The navigation lidar of a driverless truck stands on top of a tube gantry, and its scan plane must be levelled on site. This part is the fixed base under the levelling plate.

Datum: the lidar's axis; x runs toward the drive end, y across the truck.
- Gantry tube: 60 wide, flat top, running along y from x -50 to +10.
- Levelling plate: 142 x 126, held above on springs by three M6 screws at (-61, -48), (-61, 48) and (61, 0). The screws turn in this base, and their ends need free room below it.
- A cable enters the tube at y 95 through a grommet 21 across.
- Lidar and plate weigh about 1.2 kg.
- The gantry is painted as one piece.
- 150 a year.

Three screws need three fixed threads, and none of them may end over the tube. A flat plate, wider than the tube, gives that. I laser-cut it from 6 mm S235, weld it to the tube's top and tap it M6; 6 mm is one diameter of thread.

It is 142 x 126, the same outline as the levelling plate, with R10 corners. The two screws at x -61 come down 8 mm clear of the tube's edge at -50. The single one at +61 is 48 mm clear on the other side. All three can therefore run through without meeting steel.

Across the truck the plate ends at y 63. The cable's grommet begins at about 84, so it can still be fitted and changed. With some 1.2 kg on top, the overhang is hardly loaded.

CAD program (build123d, mm):

```python
"""Lidar seat."""

from build123d import *

X, Y, Z = Vector(1, 0, 0), Vector(0, 1, 0), Vector(0, 0, 1)
BASE = (Align.CENTER, Align.CENTER, Align.MIN)
MOUNT_SIZE = (142, 126, 6)
LEVEL_SCREWS = [(-61, -48), (-61, 48), (61, 0)]


def facing(spot, way):
    """A place at spot whose z axis points along way."""
    return Plane(origin=spot, z_dir=way, x_dir=Y if abs(Vector(way).X) > 0.99 else Y.cross(Vector(way)) if abs(Vector(way).Y) < 0.01 else X).location


def outline(corners, plane=Plane.XY):
    """A face through corners (u, v) or (u, v, radius)."""
    area = sum(a[0] * b[1] - b[0] * a[1] for a, b in zip(corners, [*corners[1:], corners[0]]))
    with BuildSketch() as sketch:
        Polygon(*[c[:2] for c in (corners if area > 0 else corners[::-1])], align=None)
        for u, v, radius in (c for c in corners if len(c) > 2):
            fillet(sketch.vertices().sort_by_distance((u, v, 0))[0], radius)
    return plane * sketch.sketch


def panel(u0, u1, v0, v1, radius=0, plane=Plane.XY):
    """A rectangular face, with rounded corners if a radius is given."""
    return outline([(u, v, radius) if radius else (u, v) for u, v in ((u0, v0), (u1, v0), (u1, v1), (u0, v1))], plane)


def centred(width, height, radius=0, plane=Plane.XY):
    return panel(-width / 2, width / 2, -height / 2, height / 2, radius, plane)


def bosses(spots, way, d, length, mode=Mode.ADD):
    with Locations(*[facing(spot, way) for spot in spots]):
        Cylinder(d / 2, length, align=BASE, mode=mode)


def holes(spots, way, d, depth):
    bosses(spots, way, d, depth, Mode.SUBTRACT)


def at_z(spots, z):
    return [(x, y, z) for x, y in spots]


with BuildPart() as seat:
    extrude(centred(*MOUNT_SIZE[:2], 10), MOUNT_SIZE[2])
    holes(at_z(LEVEL_SCREWS, 0), Z, 6, MOUNT_SIZE[2])

result = seat.part
```
